This is the frame of a hand pipe cutter for 6 to 35 mm tube. Datum: the wheel axis with the slide at zero, x toward the knob, y toward the hook's back, z along the tube.

- Four rollers, 11.5 x 17 mm, on 4 x 26 mm axles at (-28.9, ±6) and (-22.8, ±16.4), parallel to z.
- A slide travels from x -14.2 to +25.8. It is 17 mm wide, with a 13.3 mm neck at y 6.1 to 9.1 and a 16.5 mm flange above, to y 12.1.
- The slide's stop face, at x 68.5 and up to y 20, lies in an 8.6 mm slot. Stop it at full forward travel.
- The 19.3 mm wheel axle moves with the slide.
- End block 17.2 x 18.9 x 8 mm from x 105.3, centred on y 11.5, with 3 mm cross pins at x 109.3, y 5 and 18.
- Feed screw, 8 mm, on y 11.5 from x 39 to the rear, passing under the slide's stop. The knob turns on the same axis.
- Knob skirt from x 99, its bore narrowing to 29.2 mm at x 113.3.
- Deburrer 16.8 x 3.8 mm, sliding 29 mm along the back. Its button, 6 mm wide, stands out through the back. The latch's tooth, 2.6 mm long, drops 0.9 mm into the slot's edge, both stowed and at work. Sliding the deburrer out frees the tooth from its stowed place; at work it holds both ways until the button is pushed sideways.
- Loads: 1,000 N cutting; 2,300 N at the stop.
- 50,000 a year, for damp sites.

The frame must carry a C-shaped load path and still be light, so I die cast it in aluminium A380 and powder coat it. It parts on the middle plane with 1.5 degrees of draft. One side core clears guide and rollers through the hook's mouth; a second forms the deburrer's slot.

Draft would let the wheel wander, so the T-guide is milled: ribs 3 mm thick and a 16.55 mm flange slot, 0.05 mm wider than the slide. It opens to the rear for the cutter and the slide.

The roller seats are reamed to 3.97 mm so that the axles press in. They go through the far cheek and stop blind in the near one. The inner seats have little wall toward the tube, and that spot needs a load test.

A lug 8 mm wide hangs from the roof at x 54.3 and meets the slide's stop face. The rear ends in a 28.5 mm round spigot with two flats, and the knob turns free round it. The deburrer's tunnel is milled 17 x 4 mm.

The part in CadQuery (millimetres):

```python
"""Body."""

import math
import cadquery as cq

DRAFT = 1.5  # of the castings, from their parting
FEED_Y = 11.5  # axis of feed screw and knob
CLOSE, OPEN = 14.2, 25.8  # the slide's travel: 2 mm into a 6 mm tube with the wheel spring seated, and back to let a 35 mm tube in
INNER_PAIR, OUTER_PAIR = (-28.9, 6), (-22.8, 16.4)
ROLLER_AT = [(x, side * y) for x, y in (INNER_PAIR, OUTER_PAIR) for side in (1, -1)]
ROLLER_AXLE_D = 4
ROLLER_SEAT_END = 12.6
ROLLER_SEAT_D = ROLLER_AXLE_D - 0.03  # reamed H7; this fit alone keeps the axles in
HOOK_W, HANDLE_W = 28, 23
HANDLE_LOW, HANDLE_TOP, HANDLE_END = -1.5, 25.5, 98.2
BACK_AT, BACK_SLOPE = (9, 38.9), 10  # the straight of the back, under the deburrer's button
BEVEL = 28  # slope of the broad bevel along the back
BODY_ROWS = [  # corner x, y, its radius, width, edge radius, corner of the bevel's crease
    (110, HANDLE_TOP, 6, HANDLE_W, 5),
    (53, HANDLE_TOP, 9, HANDLE_W, 5),
    (42.3, 33, 9, HOOK_W, 2, (41.5, 29.5)),
    (-42.5, 48, 31, HOOK_W, 0.8, (-33, 38.5)),
    (-42.5, -3, 70, HOOK_W, 2, (-39.3, -3)),
    (-36, -21.3, 5, HOOK_W, 2),
    (-17.9, -21.3, 4.3, HOOK_W, 2),
    (-17.9, -13.4, 4, HOOK_W, 2),
    (-22.7, -11.7, 4, HOOK_W, 2),
    (-24.9, -6.8, 10, HOOK_W, 2),
    (-27.1, 1, 12, HOOK_W, 2),
    (-23, 10.7, 4, HOOK_W, 2),
    (-18.8, 12.8, 4, HOOK_W, 2),
    (-17.3, 16.8, 5, HOOK_W, 2),
    (-3.5, 22.2, 21, HOOK_W, 2),
    (15, 14.8, 20, HOOK_W, 2),
    (20, HANDLE_LOW, 5.5, HOOK_W, 2.5),
    (38, HANDLE_LOW, 12, HOOK_W, 3),
    (52, HANDLE_LOW, 12, HANDLE_W, 3),
    (110, HANDLE_LOW, 6, HANDLE_W, 3),
]
BODY_RAMP = (1, 2, 17, 18)  # the corners between which the hook thins to the handle
RECESS_SLANT, RECESS_DEEP = 19, 0.6
GRIP_RECESSES = [(56.2, 2.5, 8), (71.2, 9.5, 7), (85.2, 16, 6.5)]  # lower front corner, width
PANEL_AT, PANEL_W, PANEL_DEEP = (28, 10.5), 8, 0.7
SPIGOT_D, SPIGOT_FLATS = 28.5, 24  # under the knob's skirt
GUIDE_W, FLANGE_W, RIB_LOW, RIB_TOP, GUIDE_TOP = 17.3, 16.55, 6.1, 9.1, 12.1  # the slide's T-slot: ribs and flange guide it
RIB_GAP, GUIDE_STOCK, SEAT_CORNER = 14.1, 0.4, 6
THROAT_W, THROAT_TOP = 20.8, 4.3  # room for the ends of the wheel's axle
LUG_W, LUG_LOW, LUG_TIP, LUG_SLOPE = 8, 15.9, 3, 38  # the slide's forward stop hangs from the roof and meets the eye between its gussets
CORE_WAY = -40  # the side core for guide and rollers leaves through the hook's mouth
ROLLER_POCKET_W = 17.5
TRACK_W, TRACK_H, TRACK_Y, TRACK_END = 17, 4, -4.4, 24  # the deburrer's tunnel under the back, and the centre of its round end
LIPS, NOTCH_W, FLARE = (-5.8, 3.2), 3.2, (-28, -24)  # edges of the button's slot, the latch's notches, its lead-in
EYE_X = 68.5
EYE_L = 8
COLLAR_X = EYE_X + EYE_L + OPEN
COLLAR_L = 2
THRUST_T = 1
BLOCK_X = COLLAR_X + COLLAR_L + THRUST_T
BLOCK_L = 8
BLOCK_TOP = 21
BLOCK_END = BLOCK_X + BLOCK_L
BLOCK_PIN_D, BLOCK_PIN_AT = 3, [(BLOCK_X + BLOCK_L / 2, FEED_Y + side * 6.5) for side in (1, -1)]  # ISO 8752
DEBURR = 29
DETENT_X = 8.5
DETENT_DEEP = 0.9
BACK = cq.Location((*BACK_AT, 0), (0, 0, -BACK_SLOPE))
TRACK = BACK * cq.Location((0, TRACK_Y, 0), (-90, 0, 0))
NOTCHES_AT = [(DETENT_X - out, LIPS[1] + DETENT_DEEP) for out in (0, DEBURR)]


def tan(degrees):
    return math.tan(math.radians(degrees))


def run(points, half):
    """A straight or parabola on these points or, with half its turn given, the elliptic arc within their corner."""
    if not half:
        return cq.Edge.makeBezier(list(points))
    start, corner, end = points
    cos, sin = math.cos(half), math.sin(half)
    middle = (start + end) * 0.5
    x = (corner - middle) * (cos / sin**2)
    y = (end - start) * (0.5 / sin)
    columns = [x, y, x.cross(y).normalized(), middle - x * cos]
    arc = cq.Edge.makeThreePointArc(cq.Vector(cos, -sin, 0), cq.Vector(1, 0, 0), cq.Vector(cos, sin, 0))
    return arc.transformGeometry(cq.Matrix([list(row) for row in zip(*(column.toTuple() for column in columns))]))


def along(points, half, t):
    """The point at t, from 0 to 1, on the run from the first to the last of three points."""
    a, b, c = points
    u, v, w = (1 - t) ** 2, 2 * math.cos(half) * t * (1 - t), t**2
    return (a * u + b * v + c * w) * (1 / (u + v + w))


def skin(rows, ramp):
    """A casting with rounded corners and edges, drafted both ways from z = 0. Its rows run anticlockwise."""
    corners, nets, bends = [cq.Vector(*row[:2], 0) for row in rows], [], []
    sides = [corner - corners[k - 1] for k, corner in enumerate(corners)]
    turns = [(a.normalized(), b.normalized()) for a, b in zip(sides, sides[1:] + sides[:1])]
    for corner, (a, b), (_, _, _, width, edge, *crease) in zip(corners, turns, rows):
        inward = cq.Vector(0, 0, 1).cross(a + b) * (1 / (1 + a.dot(b)))
        top = width / 2
        if crease:
            top -= tan(BEVEL) * (cq.Vector(*crease[0], 0) - corner).Length / inward.Length
        wall = [corner + inward * (z * tan(DRAFT)) + cq.Vector(0, 0, z) for z in (0, top - edge, top)]
        nets.append([*wall, cq.Vector(*crease[0], width / 2) if crease else wall[2] + inward * edge])
    for k, (a, b) in enumerate(turns):
        half, after = math.acos(min(a.dot(b), 1)) / 2, (k + 1) % len(rows)
        reach = rows[k][2] * (math.tan(half) or 0.2)
        ends = [
            [p + (q - p) * (reach / side.Length) for p, q in zip(nets[k], nets[n])]
            for n, side in ((k - 1, sides[k]), (after, sides[after]))
        ]
        bends.append(([ends[0], nets[k], ends[1]], half))
    strips = [strip for k, bend in enumerate(bends) for strip in (([bends[k - 1][0][2], bend[0][0]], 0), bend)]

    faces, rim = [], []
    edge_half, steps = math.acos(0.75), [k / 16 for k in range(17)]
    for net, half in strips:
        foot, wall, _, top = zip(*net)
        faces.append(cq.Face.makeRuledSurface(run(foot, half), run(wall, half)))
        if len(net) == 2:
            faces.append(cq.Face.makeRuledSurface(*[run(line[1:], edge_half) for line in net]))
        else:
            levels = [[along(line[1:], edge_half, t) for line in net] for t in steps]
            grid = [[along(level, half, t) for t in steps] for level in levels]
            faces.append(cq.Face.makeSplineApprox(grid, tol=1e-4, minDeg=3, maxDeg=8))
        rim.append((top, half))

    a, b, c, d = (2 * k + 1 for k in ramp)
    for (p, p_half), (q, q_half) in zip(rim[a:b + 1], rim[d:c - 1:-1]):
        faces.append(cq.Face.makeRuledSurface(run(p, p_half), run(q[::-1], q_half)))
    for flat in (rim[b + 1:c], rim[d + 1:] + rim[:a]):
        edges = [run(*part) for part in flat]
        edges.append(cq.Edge.makeLine(flat[-1][0][-1], flat[0][0][0]))
        faces.append(cq.Face.makeFromWires(cq.Wire.assembleEdges(edges)))
    faces += [face.mirror("XY") for face in faces]
    # sewn at a thousandth of the size, which lets the seams gap by 0.001 mm
    shell = cq.Shell.makeShell([face.scale(0.001) for face in faces]).scale(1000)
    return cq.Workplane(obj=cq.Solid.makeSolid(shell))


def side_core(outline, width, at, way, draft=DRAFT, radius=1.2):
    """The steel for a pocket of that outline: width across at the point at, and wider toward the angle way."""
    plane = cq.Plane(cq.Location((*at, 0), (0, 0, way)) * cq.Location((0, 0, 0), (90, 0, 0)))
    wedge = (
        cq.Workplane(plane)
        .workplane(offset=-200)
        .polyline([(x, side * (width / 2 + x * tan(draft))) for x, side in ((-40, -1), (140, -1), (140, 1), (-40, 1))])
        .close()
        .extrude(400)
    )
    return (
        cq.Workplane("XY", origin=(0, 0, -width))
        .polyline(outline)
        .close()
        .extrude(2 * width)
        .intersect(wedge)
        .edges()
        .fillet(radius)
    )


def body_cores():
    """What the side cores leave hollow: guide and handle, the rollers' pocket, the slot for the deburrer's button."""
    stop, roof, shelf = EYE_X - CLOSE, BLOCK_TOP - GUIDE_STOCK, RIB_LOW - GUIDE_STOCK
    mouth = side_core([(10, -8), (60, -60), (194, -60), (119, shelf), (8, shelf)], GUIDE_W - 2 * GUIDE_STOCK, (0, HANDLE_LOW), -90, radius=0.8)
    throat = side_core([(10, -7), (59, -58), (102, -48), (33, THROAT_TOP), (9, THROAT_TOP)], THROAT_W, (0, THROAT_TOP), -90)
    lug = side_core([(stop, LUG_LOW), (stop, LUG_LOW + 12), (stop - LUG_TIP - 12 / tan(LUG_SLOPE), LUG_LOW + 12), (stop - LUG_TIP, LUG_LOW)], LUG_W, (stop, LUG_LOW), 90, 2.5, 0.8)
    handle = side_core([(12, -8), (62, -58), (192, -58), (119, 4), (117, roof), (COLLAR_X - 8, roof), (COLLAR_X - 12, roof + 2), (stop - 2, roof + 2),
                        (-21, 35.5), (-28, 31), (-20, 20)], RIB_GAP, (0, RIB_LOW), -90, 1.2, 0.8)
    lug_root = cq.selectors.BoxSelector((stop - 20, roof + 1.9, -LUG_W / 2 - 0.6), (stop + 1, roof + 6, LUG_W / 2 + 0.6))
    handle = handle.cut(lug).edges(lug_root).fillet(1.5)
    rollers = side_core([(-27.5, -30), (-29.5, -15), (-36.5, -8.7), (-38, 8), (-36, 21), (-30, 30), (-24.5, 33.5), (-8, 20.2), (70, -44), (20, -75)],
                        ROLLER_POCKET_W, OUTER_PAIR, CORE_WAY, 0.8)
    floor, width = TRACK_Y - TRACK_H / 2 + GUIDE_STOCK, LIPS[1] - LIPS[0] - 4 * GUIDE_STOCK
    slot = side_core([(-40, floor), (TRACK_END + 2, floor), (TRACK_END + 2.3, 1), (-70, 58), (-110, 30)], width, (TRACK_END, floor), 180 + CORE_WAY + BACK_SLOPE, 0.6, 0.8)
    slot = cq.Workplane(obj=slot.val().moved(BACK * cq.Location((0, 0, -sum(LIPS) / 2))))
    return mouth.union(throat).union(handle), rollers, slot


def body_outside():
    recesses = cq.Workplane("XY")
    for x, y, width in GRIP_RECESSES:
        lean = (30 - y) * tan(RECESS_SLANT)
        band = (
            cq.Sketch()
            .polygon([(x, y), (x + width, y), (x + width + lean, 30), (x + lean, 30), (x, y)])
            .vertices()
            .fillet(1.5)
        )
        recesses = recesses.union(
            cq.Workplane("XY", origin=(0, 0, HANDLE_W / 2 + 1)).placeSketch(band).extrude(-HANDLE_W / 2 - 1, taper=DRAFT)
        )
    # the recesses wrap over the handle's top
    top, side = HANDLE_TOP - RECESS_DEEP, HANDLE_W / 2 - RECESS_DEEP
    floor = (
        cq.Workplane("YZ", origin=(50, 0, 0))
        .polyline([(0, -1), (top + tan(DRAFT), -1), (top - side * tan(DRAFT), side), (0, side)])
        .close()
        .extrude(50)
        .edges(cq.selectors.NearestToPointSelector((75, top, side)))
        .fillet(BODY_ROWS[0][4] - RECESS_DEEP)
    )
    slant, flare = math.radians(90 - RECESS_SLANT), 2 * 2 * tan(10)
    panel = (
        cq.Workplane(cq.Plane((*PANEL_AT, HOOK_W / 2 - PANEL_DEEP), (math.cos(slant), math.sin(slant), 0), (0, 0, 1)))
        .center(15, 0)
        .slot2D(30 + PANEL_W, PANEL_W)
        .workplane(offset=2)
        .slot2D(30 + PANEL_W + flare, PANEL_W + flare)
        .loft(ruled=True)
    )
    recesses = recesses.cut(floor).union(panel)

    length = BLOCK_END - HANDLE_END + 0.7
    spigot = (
        cq.Workplane("XY", origin=(BLOCK_END - length / 2, FEED_Y, 0))
        .rect(length, 2 * SPIGOT_D)
        .extrude(SPIGOT_FLATS / 2, both=True, taper=DRAFT)
        .intersect(cq.Workplane("YZ", origin=(BLOCK_END - 20, FEED_Y, 0)).circle(SPIGOT_D / 2).extrude(40))
    )

    ends = HANDLE_END - HOOK_W * tan(DRAFT)
    beyond = (
        cq.Workplane("XZ", origin=(0, 40, 0))
        .polyline([(HANDLE_END, 0), (ends, -HOOK_W), (120, -HOOK_W), (120, HOOK_W), (ends, HOOK_W)])
        .close()
        .extrude(80)
    )
    return skin(BODY_ROWS, BODY_RAMP).cut(beyond).union(spigot).cut(recesses).cut(recesses.mirror("XY"))


body = body_outside()
for core in body_cores():
    body = body.cut(core)

for low, high, width in ((HANDLE_LOW - 3, RIB_LOW, GUIDE_W), (RIB_TOP, GUIDE_TOP, FLANGE_W)):  # the guide, either side of its ribs
    body = body.cut(cq.Workplane("XY", origin=(0, low, 0)).box(BLOCK_END + 1, high - low, width, centered=(False, False, True)))

# seat of the end block
body = body.cut(
    cq.Workplane("XZ", origin=(COLLAR_X - SEAT_CORNER + 15, BLOCK_TOP, 0))
    .rect(30, GUIDE_W)
    .extrude(BLOCK_TOP)
    .edges("|Y")
    .fillet(SEAT_CORNER)
)

track_l = 2 * (TRACK_END + 30)
body = body.cut(
    cq.Workplane(cq.Plane(TRACK))
    .workplane(offset=-TRACK_H / 2)
    .pushPoints([(-30, 0)])
    .slot2D(track_l + TRACK_W, TRACK_W)
    .extrude(TRACK_H)
)

# the button's slot; the stowed notch has a ramp, the working notch is square both ways
lips_w = LIPS[1] - LIPS[0]
button = (
    cq.Workplane(cq.Plane(TRACK))
    .pushPoints([(-30, sum(LIPS) / 2)])
    .slot2D(track_l + lips_w, lips_w)
    .extrude(2 * TRACK_H)
)
button = button.union(
    cq.Workplane(cq.Plane(TRACK))
    .pushPoints([(x, y - NOTCH_W) for x, y in NOTCHES_AT])
    .slot2D(3 * NOTCH_W, NOTCH_W, 90)
    .extrude(2 * TRACK_H)
)
x, y = NOTCHES_AT[0]
for toe, heel in ((x - NOTCH_W / 2 - DETENT_DEEP, x - NOTCH_W / 2), FLARE[::-1]):
    end = heel + math.copysign(1.5, heel - toe)
    button = button.union(
        cq.Workplane(cq.Plane(TRACK))
        .polyline([(toe, 0), (toe, LIPS[1]), (heel, y), (end, y), (end, 0)])
        .close()
        .extrude(2 * TRACK_H)
    )
body = body.cut(button)

body = body.cut(
    cq.Workplane("XY", origin=(0, 0, ROLLER_SEAT_END)).pushPoints(ROLLER_AT).circle(ROLLER_SEAT_D / 2).extrude(-HOOK_W)
)
body = body.cut(
    cq.Workplane("XY", origin=(0, 0, -SPIGOT_D / 2)).pushPoints(BLOCK_PIN_AT).circle(BLOCK_PIN_D / 2).extrude(SPIGOT_D)
)

result = body
```
